While a breaker is closed, a sliding interlock bolt must find its way barred. Design the piece on the breaker's main shaft that does this. From the shaft's axis, the bolt's centre is 229 mm to the front and 207 mm up. The bolt slides parallel to the shaft and is 22 mm high and 5 mm deep. The shaft is 30 mm thick. A steel collar, 45 mm across, is pinned to it, with its end face 3 mm beyond the bolt's end; your part is welded to that face. Ten to twelve millimetres past the face, and nearest at the front, stands the flank of the breaker case, from the shaft to about 220 mm in front of it. Opening turns the shaft 9.2°, up and back, in about 15 ms, and must clear the bolt. Someone may lean on the bolt's handle. 400 a year.

The tip is 309 mm from the shaft and starts and stops within 15 ms, so weight there costs speed. The arm is one flat 5 mm plate of S355, laser-cut, tapering from a 52 mm eye to a 24 mm round tip centred on the bolt. In 9.2° the tip travels about 50 mm, which leaves some 28 mm between arm and bolt.

A push from the bolt bends the plate sideways, its weak direction. I don't make it thick enough to resist alone. Near its tip it stands 5 mm from the case, and roughly 60 N bends it that far, with about 82 MPa at the collar. Beyond that the flank backs it close to the tip.

The bore is 30.3 mm, so the shaft doesn't bind after welding. The eye is 7 mm larger than the collar, which gives the weld a ledge all round. The finished weldment is plated.

CAD program (FreeCAD, mm):

```python
"""Blocking arm. While the breaker is closed, its tip stands before the end of the interlock's bolt."""

import FreeCAD as App
import Part
from FreeCAD import Vector
from math import acos, atan2, cos, degrees, dist, radians, sin

BOLT_Y = (13.5, 18.5)
BOLT_Z = (966, 988)
CASE_SIDE = 5
MAIN_SHAFT = (245, 770)
MAIN_SHAFT_D = 30


def polar(centre, radius, angle):
    return Vector(0, centre[0] + radius * cos(radians(angle)), centre[1] + radius * sin(radians(angle)))


def heading(a, b):
    return degrees(atan2(b[1] - a[1], b[0] - a[0]))


def less(point, origin):
    return point[0] - origin[0], point[1] - origin[1]


O = (0, 0)


def lever(eye_a, eye_b):
    """Two round eyes (centre, radius), joined by straight flanks."""
    (a, ra), (b, rb) = eye_a, eye_b
    way, flank = heading(a, b), degrees(acos((ra - rb) / dist(a, b)))
    a1, a2 = polar(a, ra, way - flank), polar(a, ra, way + flank)
    b1, b2 = polar(b, rb, way - flank), polar(b, rb, way + flank)
    edges = [
        Part.LineSegment(a1, b1).toShape(),
        Part.Arc(b1, polar(b, rb, way), b2).toShape(),
        Part.LineSegment(b2, a2).toShape(),
        Part.Arc(a2, polar(a, ra, way + 180), a1).toShape(),
    ]
    return Part.Face(Part.Wire(edges))


tip = less((sum(BOLT_Y) / 2, sum(BOLT_Z) / 2), MAIN_SHAFT)
arm = lever((O, 26), (tip, 12)).extrude(Vector(CASE_SIDE, 0, 0))
hole = Part.makeCylinder((MAIN_SHAFT_D + 0.3) / 2, CASE_SIDE + 2, Vector(-1, 0, 0), Vector(1, 0, 0))

result = arm.cut(hole)
Part.show(result)
```
